A slit sleeve on a gearhead's input shaft must be squeezed onto a motor shaft, and this ring does the squeezing.

- Sleeve: 11.98 mm outside, 9 mm long, slit 1 mm wide right across, with a 9 mm motor shaft inside.
- The joint carries 2.7 Nm peak with ample margin, reversing, at up to 8,000 rpm, so the ring must run in balance.
- It is tightened with one M4 x 16 cap screw, square to the axis and 9.5 mm from it, at mid-length of the sleeve. The key comes through an 8 mm hole in the housing.
- While slack it must stay on the sleeve with the slits in line. The sleeve has a 2.2 mm hole at mid-length, 30° off the plane of its slit.
- Room: 31 mm diameter over the first 0.5 mm of the sleeve, 36 mm beyond, and 10 mm of length.
- Quantity: 2,000 a year.

Tightening stresses this ring more than running does. At 4.2 Nm on the screw I estimate 8.4 Nm of grip, three times the peak, and the highest stress lies in the neck that carries the screw's lug. That neck is 2.7 mm thick with a 0.5 mm corner radius, so I use quenched and tempered 42CrMo4, not plain carbon steel.

The ring is turned, 30 mm outside, 12 mm bore and 9 mm wide, then milled. One 1.5 mm slit opens it. A shelf 6.5 mm above the slit's middle seats the screw head; the hole is 4.5 mm in diameter above the slit and threaded M4 below it.

Slit and shelf take weight from one side. A flat on the far side, 12.4 mm from the axis, takes it from the other. A 2 mm hole through that flat holds a spring pin, which reaches into the sleeve and keeps the slack ring in place.

The part in CadQuery (millimetres):

```python
"""Clamp ring."""

import cadquery as cq

LEAD = 0.3  # lead-in chamfer
CLEAR = {2: 2.4, 2.5: 2.7, 3: 3.4, 4: 4.5}
CLAMP_D, CLAMP_W, CLAMP_BORE, CLAMP_SLIT = 30, 9, 12, 1.5
CLAMP_OFFSET = 9.5
CLAMP_SEAT = 6.5
CLAMP_SHELF = 5.5
CLAMP_FILLET = 0.5
CLAMP_FLAT, CLAMP_FLAT_ANGLE = 12.4, -30  # balances the slit and the screw's shelf
DOWEL_D = 2

clamp = (
    cq.Workplane("XY")
    .circle(CLAMP_D / 2)
    .circle(CLAMP_BORE / 2)
    .extrude(CLAMP_W)
    .faces("|Z")
    .edges()
    .chamfer(LEAD)
)

top = cq.Workplane("XZ", origin=(-CLAMP_OFFSET, CLAMP_D / 2, CLAMP_W / 2))
clamp = clamp.cut(top.circle(CLEAR[4] / 2).extrude(CLAMP_D / 2, combine=False))
clamp = clamp.cut(top.circle(4 / 2).extrude(CLAMP_D, combine=False))

slit = (
    cq.Workplane("XY")
    .box(CLAMP_D, CLAMP_SLIT, CLAMP_W, centered=(False, True, False))
    .translate((-CLAMP_D, 0, 0))
)

# shelf for the screw's head
shelf = (
    cq.Workplane("XY")
    .box(CLAMP_D, CLAMP_D, CLAMP_W, centered=False)
    .edges("|Z")
    .fillet(CLAMP_FILLET)
    .translate((-CLAMP_SHELF - CLAMP_D, CLAMP_SEAT, 0))
)

flat = (
    cq.Workplane("XY")
    .box(CLAMP_D, CLAMP_D, CLAMP_W, centered=(False, True, False))
    .translate((CLAMP_FLAT, 0, 0))
    .rotate((0, 0, 0), (0, 0, 1), CLAMP_FLAT_ANGLE)
)

dowel = (
    cq.Workplane("YZ", origin=(0, 0, CLAMP_W / 2))
    .circle(DOWEL_D / 2)
    .extrude(CLAMP_D)
    .rotate((0, 0, 0), (0, 0, 1), CLAMP_FLAT_ANGLE)
)

result = clamp.cut(slit).cut(shelf).cut(flat).cut(dowel)
```
